- Sits in the middle of a removable foam wing and passes its lift to the aircraft's body.
- Datum: top of the front mounting post; distances run aft and up.
- Two upright posts on the body, 9 mm across at the top and 9.3 mm at the foot, stand 132 mm apart with level tops, 12.5 mm above the body's deck. Each has an M3 thread; the screws go down over washers 9 mm across and 0.8 mm thick.
- The wing's spar, an 8 mm tube, crosses 45 mm aft and 2 mm up.
- A servo lead crosses 57 mm aft and 1 mm up.
- Half of a blind-mating connector, 11 × 7 × 8 mm, is carried 57 mm aft and 4.9 mm to the left, its mating face down at −11.5 mm.
- The foam's upper surface lies 3.5 mm up at the front post, 13 mm at 59 mm aft and 5.5 mm at the rear post. Only at the posts may the part come through it.
- Lift: 59 N upward at the spar.
- 10,000 a year, dry use.

Foam would crush under two screw heads, so a stiff rib has to collect the lift at the spar and deliver it to the posts. The front screw takes 59 × 87 / 132 = 39 N and the rear one 20 N.

The rib is an upright web, 2 mm thick, glued into a slot in the foam. Its top follows the wing's surface 3.5 mm below it, so it is deepest near the spar, where bending is greatest: 39 N × 45 mm = 1,750 N·mm. With the spar's 8.1 mm hole taken out, about 75 mm³ remains, which gives 23 MPa. Glass-filled nylon carries that with margin.

At each end a cup slips over its post with 0.15 mm of play all round and a flared mouth, so the wing finds its place before the connector meets. A 2.5 mm floor under each washer takes the screw.

The connector sits in a frame moulded onto the web. Injection moulding makes it all in one shot, with a slide for the two cross holes.

CAD program (FreeCAD, mm):

```python
"""Wing rib. It takes the lift from the spar to the two wing screws.

x runs forward, y to the left and z up; the brief's datum, the top of the front post, is at (-11, 0, 158.5).
"""

import math
import FreeCAD as App
import Part
from FreeCAD import Vector

WALL = 2  # the web
THIN = 1.5  # from the connector to the outside of its frame
GLUE = 0.1  # bond line round the connector; the spar's hole is this much wider than the spar
SPAR_D = 8
SPAR_X = -56
SPAR_Z = 160.5
LEAD_X = -68
LEAD_TOP = 161
WING_SCREWS = [(-11, 168.3), (-143, 172)]  # x; the second figure is not used here
POST_D, POST_TOP, POST_FLOOR = 9, 158.5, 2.5  # the body's posts stand in this rib's cups, under a floor
RIB_FOOT, RIB_COVER, RIB_CUP_D, RIB_EYE = 147, 3.5, 11.7, 5  # its lower edge, the foam over it, its cups and the hole for a lead
WING_WASHER = (9, 3.2, 0.8)
WING_PLUG_AT = (LEAD_X, 4.9)
WING_PLUG = (11, 7, 8)
SPINE_ROWS = [  # x, half width, rim z, top z of a cover let into the wing; rim z is the foam's upper surface over the rib
    (-167.6, 17.6, 162, 173.5), (-160, 17.8, 162, 174), (-143, 16.5, 164, 175), (-126, 15, 167, 176), (-100, 12, 170, 177.3), (-70, 10.5, 171.5, 177.8),
    (-40, 12, 169.5, 176.3), (-22, 17.5, 165.5, 173.3), (-11, 22, 162, 171.3), (-3.4, 24.5, 159.5, 169.9)]
FIT = 0.1


def tan(degrees):
    return math.tan(math.radians(degrees))


def oblong(length, width, at, z, by=0):
    """A rectangle at height z, with its sides moved outward."""
    u, v = length / 2 + by, width / 2 + by
    points = [Vector(at[0] + a * u, at[1] + b * v, z) for a, b in ((-1, -1), (1, -1), (1, 1), (-1, 1))]
    return Part.makePolygon(points + points[:1])


def prism(length, width, at, first, last, draft, true_at, by=0):
    """The rectangle, moved outward, drawn up from first to last and narrowing by the draft; it has its true size at true_at."""
    sections = [oblong(length, width, at, h, by + (true_at - h) * tan(draft)) for h in (first, last)]
    return Part.makeLoft(sections, True, True)


def peg(d, first, last, x, draft=0.6):
    """A round boss, d across at its top, first, and widening down to last."""
    height = first - last
    return Part.makeCone(d / 2 + height * tan(draft), d / 2, height, Vector(x, 0, last))


WASHER_Z = POST_TOP + POST_FLOOR


def rib_web():
    """The rib's web, whose top follows the foam's upper surface."""
    (front, _), (rear, _) = WING_SCREWS
    top = [(x, rim - RIB_COVER) for x, _, rim, _ in SPINE_ROWS if rear <= x <= front]
    points = [Vector(x, -5, z) for x, z in [(rear, 130), *top, (front, 130), (rear, 130)]]
    side = Part.Face(Part.makePolygon(points)).extrude(Vector(0, 10, 0))
    return prism(200, WALL, (LEAD_X, 0), RIB_FOOT, 175, 0.5, 168).common(side)


def plug_holder(mouth, depth, gap):
    """A frame for one half of the wing's connector, which goes in at the mouth and stops on a shoulder after the depth; and its core."""
    length, width = WING_PLUG[:2]
    floor = mouth + depth
    core = prism(length, width, WING_PLUG_AT, mouth - gap, floor, 0.5, floor, GLUE).fuse(
        prism(length, width, WING_PLUG_AT, floor, floor + 2, 0.5, floor, -0.7))
    return prism(length, width, WING_PLUG_AT, mouth, floor + 1.2, 0.5, mouth, THIN), core


def rib_cores():
    """What is sunk into the centre rib from below: the cups' bores with their lead-ins, and the seat of the wing's plug."""
    r = POST_D / 2 + 0.15
    cores = []
    for x, _ in WING_SCREWS:
        cores.append(Part.makeCylinder(r + 0.55, 1, Vector(x, 0, RIB_FOOT - 1)).multiFuse([
            Part.makeCone(r + 0.55, r + 0.12, 1, Vector(x, 0, RIB_FOOT)),
            Part.makeCone(r + 0.12, r, POST_TOP - RIB_FOOT - 1, Vector(x, 0, RIB_FOOT + 1))]))
    return [*cores, plug_holder(RIB_FOOT, WING_PLUG[2], 1)[1]]


def rib_holes():
    """Across the web: the spar's hole, and the way for the right aileron's lead."""
    return [Part.makeCylinder(d / 2, 9.3, Vector(x, -1.3, z), Vector(0, 1, 0))
            for d, x, z in ((SPAR_D + GLUE, SPAR_X, SPAR_Z), (RIB_EYE, LEAD_X, LEAD_TOP - 1.5))]


washer, _, thick = WING_WASHER
rib = rib_web().multiFuse([
    *[peg(RIB_CUP_D, WASHER_Z + thick, RIB_FOOT, x) for x, _ in WING_SCREWS],
    plug_holder(RIB_FOOT, WING_PLUG[2], 1)[0]]).removeSplitter()
for tool in [*rib_cores(), *rib_holes()]:
    rib = rib.cut(tool)
for x, _ in WING_SCREWS:
    rib = rib.cut(Part.makeCylinder(1.65, WASHER_Z + thick - RIB_FOOT, Vector(x, 0, RIB_FOOT)))
    rib = rib.cut(Part.makeCylinder(washer / 2 + FIT, thick + 1, Vector(x, 0, WASHER_Z)))

result = rib.removeSplitter()
Part.show(result)
```
